- Joins a robot's pedestal column to the riser that carries the arm.
- Datum: column axis.
- Below: a welded square column, 180 outside with an 8 wall.
- Above: the riser's bottom plate, 300 square, tapped M12 at (±120, ±120), (±120, 0) and (0, ±120). The screws come from below, with washers 24 across.
- Load: 2,390 Nm of tilt from any side when the arm stops hard.
- The seat for the riser must be flat, although the joint below is welded.
- Cables pass beyond x = 200, so the head must end before that.
- 12 a year, inside a cabinet.

Welding pulls a plate out of flat, and an error here tilts the whole arm. The head is therefore laser cut with 2 mm of stock, welded to the column, and only then faced to 20 mm and drilled.

It is 330 square in S235, which leaves 45 mm from the outer screws' centres to the edge. Eight 13.5 holes match the riser. The washers of the middle screws begin 108 from the axis and the column ends at 90, so 18 mm remain for the weld and the tool.

With the tilt taken by the three screws of one side, each pulls 2,390 / 0.24 / 3 = 3.3 kN. A 100 mm hole goes through the middle, inside the column. The corners have a radius of 15.

CAD program (OpenSCAD, mm):

```openscad
// Pedestal head.

$fn = 96;

CLEAR_M12 = 13.5;  // ISO 273, medium
HEAD_SIZE = 330;
HEAD_THICK = 20;
HEAD_CORNER = 15;
HEAD_BORE = 100;
RISER_SPOTS = concat(corners(120, 120), around(240, 4));
eps = 0.01;

// Spots evenly spaced on a bolt circle.
function around(diameter, count, start = 0) =
    [for (k = [0 : count - 1]) diameter / 2 * [cos(start + 360 * k / count), sin(start + 360 * k / count)]];

// Four spots, x and y to either side of a centre.
function corners(x, y, centre = [0, 0]) =
    [for (i = [-1, 1], j = [-1, 1]) centre + [i * x, j * y]];

module rounded_square(size, corner) {
    offset(r = corner)
        square(size - 2 * corner, center = true);
}

module pedestal_head_holes() {
    for (spot = RISER_SPOTS)
        translate([spot.x, spot.y, -eps])
            cylinder(d = CLEAR_M12, h = HEAD_THICK + 2 * eps);
}

module head() {
    difference() {
        linear_extrude(HEAD_THICK)
            rounded_square(HEAD_SIZE, HEAD_CORNER);
        translate([0, 0, -eps])
            cylinder(d = HEAD_BORE, h = HEAD_THICK + 2 * eps);
        pedestal_head_holes();
    }
}

head();
```
